Two matched angular contact bearings, 30 × 47 × 9 mm, carry the vertical spindle of a camera head with their facing sides 26 mm apart. This part keeps their inner rings at that distance while a lock nut clamps the stack; a separate outer ring of the same length, bored 43 mm, does so for the outer rings. The two lengths must match, or the bearings' factory preload is lost. Bearings and spacers go into the housing first and the 30 mm spindle, with a 0.5 mm lead-in, is lowered through them afterwards, when nobody can reach in to centre anything. The inner rings' faces are about 35 mm across. Yearly need: 150.

What matters is length, so the sleeve is turned from C45 and ground to 26 mm side by side with its outer partner. The pair then match whatever the absolute size comes to.

The bore is 30.1 mm, which slides over the spindle without taking a share in locating it. The ends are 34 mm across, so they press on the inner rings only.

A plain 34 mm sleeve could slide 4.5 mm sideways inside the 43 mm ring and block the spindle. So a land 2 mm wide and 42.6 mm across stands round the middle. It leaves 0.2 mm a side: the bore can then sit no further off centre than the spindle's lead-in can pick up. Once the spindle is in, the bore centres the sleeve and the land runs free of the outer ring. Keeping it narrow and in the middle holds it away from both bearings.

The model, in CadQuery:

```python
"""Pan inner spacer."""

import cadquery as cq

PAN_BEARING = (30, 47, 9)
PAN_SPACER, RING_WALL = 26, 2
LAND_W, LAND_PLAY = 2, 0.4  # a land centres each inner spacer in the outer one until the shaft comes

sleeve = PAN_BEARING[0] + 2 * RING_WALL
land = PAN_BEARING[1] - 2 * RING_WALL - LAND_PLAY
bore = PAN_BEARING[0] + 0.1
edge = 0.3

land_disc = (
    cq.Workplane("XY", origin=(0, 0, (PAN_SPACER - LAND_W) / 2))
    .circle(land / 2)
    .extrude(LAND_W)
    .edges("%CIRCLE")
    .chamfer(edge)
)

# inner and outer are ground to one length side by side, which keeps the preload of the matched bearings
result = (
    cq.Workplane("XY")
    .circle(sleeve / 2)
    .extrude(PAN_SPACER)
    .union(land_disc)
    .faces(">Z")
    .workplane()
    .hole(bore)
    .faces("<Z or >Z")
    .edges()
    .chamfer(edge)
)
```
